The last gear of a toy's wheel drive is fixed on a 2 mm steel axle and turns it. Measured inward from the face of a collar on that axle, a loose gear begins at 3.8 mm and must not be touched. The driving pinion, ten 20° teeth of module 0.5, shifted outward by 0.3 module, on an axis 9.9 mm away, covers 1.0 to 4.3 mm; the step is 3:1. A fixed rib fills the first 0.55 mm from the collar's plane, starting 7.9 mm from the axle. The axle is knurled where the gear sits. At stall the wheel takes 57 mN m, in both directions. The four in each set make 400,000 a year.

A 3:1 step from ten teeth makes a thirty-tooth wheel, here in acetal like a normal small drive gear. Its toothed part is 2.6 mm wide and begins 1.0 mm from the collar, so it lies fully under the pinion and clear of the rib. At stall its teeth carry 57 / 7.5 = 7.6 N.

The harder task is holding the axle, since at 1 mm radius the same torque is 57 N. A hub 5 mm across fills the last millimetre to the collar and brings the bore's length to 3.6 mm; less a 0.3 mm lead-in, 3.3 mm of it grips. The bore is 1.95 mm, so the knurl bites into it. A lead-in at the hub's end starts the press, and the collar sets the depth without a gauge. The other face stops 0.2 mm short of the loose gear. It is flat, but must not take the gate, whose stub could bridge that gap. The gate goes on the hub's side of the toothed part, 4.5 mm from the axis, where the stub has a free millimetre up to the collar's plane.

The part in build123d (millimetres):

```python
"""Axle gear.

z = 0 is its flat face, 3.6 mm from the collar, and z rises to the collar.
Sizes named y are places along the axle, counted outward from the vehicle's middle.
"""

import math
from build123d import *

DRAFT = 1.0
LEAD = 0.3                        # lead-in of bores, pins and spigots
HUB_GRIP = 0.05
PIN = 2.0
HUB_D = 5
MODULE, SHIFT, PRESSURE_ANGLE, BACKLASH = 0.5, 0.3, 20, 0.06
WHEEL = 30
WHEEL_W = 2.4
AXLE_GEAR_Y = 25
AXLE_COLLAR = (3.2, 28.6, 29.3)   # diameter, y to y: the axle gear is pressed up to it


def tan(degrees):
    return math.tan(math.radians(degrees))


def post(x, y, d, z0, z1, lean=0.0):
    """A round post or hole, d across at z0, that narrows toward z1."""
    base, length = Plane((x, y, z0), z_dir=(0, 0, z1 - z0)), abs(z1 - z0)
    return Solid.make_cone(d / 2, d / 2 - length * tan(lean), length, base) if lean else Solid.make_cylinder(d / 2, length, base)


def turned(section):
    """A half section of (radius, z), revolved."""
    with BuildPart() as part:
        with BuildSketch(Plane.XZ):
            Polygon(*section, align=None)
        revolve(axis=Axis.Z)
    return part.part


def bore(d, z0, z1, mouth=0.0):
    """A bore with a lead-in at z0; mouth carries the lead-in on outward."""
    way, r = math.copysign(1, z1 - z0), d / 2
    start = [(0, z0 - way * mouth), (r + LEAD, z0 - way * mouth)] if mouth else [(0, z0)]
    return turned([*start, (r + LEAD, z0), (r, z0 + way * LEAD), (r, z1), (0, z1)])


def gear_outline(teeth, module=MODULE, shift=0.0, phase=0.0, pressure_angle=PRESSURE_ANGLE):
    """Involute teeth with fully rounded roots; the first stands at the phase angle. A shifted pinion is topped."""
    pitch, angle = module * teeth / 2, math.radians(pressure_angle)
    base, tip = pitch * math.cos(angle), pitch + module * (shift + (0.8 if shift > 0 else 1))
    root, heel = pitch + module * (shift - 1.4), pitch + module * (shift - 1.1)
    thick = module * (math.pi / 2 + 2 * shift * math.tan(angle)) - BACKLASH * module / MODULE
    foot = max(base, heel)

    def flank(r, tooth, side):
        roll = math.acos(min(base / r, 1))
        half = thick / (2 * pitch) + math.tan(angle) - angle - math.tan(roll) + roll
        turn = math.radians(phase + 360 * tooth / teeth) + side * half
        return r * math.cos(turn), r * math.sin(turn)

    edges, radii = [], (foot, (foot + tip) / 2, tip)
    for k in range(teeth):
        edges += [Edge.make_three_point_arc(*(flank(r, k, side) for r in radii)) for side in (-1, 1)]
        edges += [Edge.make_line(flank(tip, k, -1), flank(tip, k, 1)),
                  Edge.make_three_point_arc(flank(heel, k, 1), flank(root, k + 0.5, 0), flank(heel, k + 1, -1))]
        if foot > heel:
            edges += [Edge.make_line(flank(heel, k, side), flank(foot, k, side)) for side in (-1, 1)]
    face = Face(Wire(edges))
    return face if face.normal_at().Z > 0 else -face


def wheel_outline(teeth=WHEEL, shift=SHIFT, pressure_angle=PRESSURE_ANGLE):
    return gear_outline(teeth, shift=-shift, phase=180 / teeth, pressure_angle=pressure_angle)


end = AXLE_COLLAR[1] - AXLE_GEAR_Y
with BuildPart() as gear:
    extrude(wheel_outline(), amount=WHEEL_W + 0.2)
    add(post(0, 0, HUB_D, WHEEL_W, end, DRAFT))
    add(bore(PIN - HUB_GRIP, end, 0), mode=Mode.SUBTRACT)

result = gear.part
```
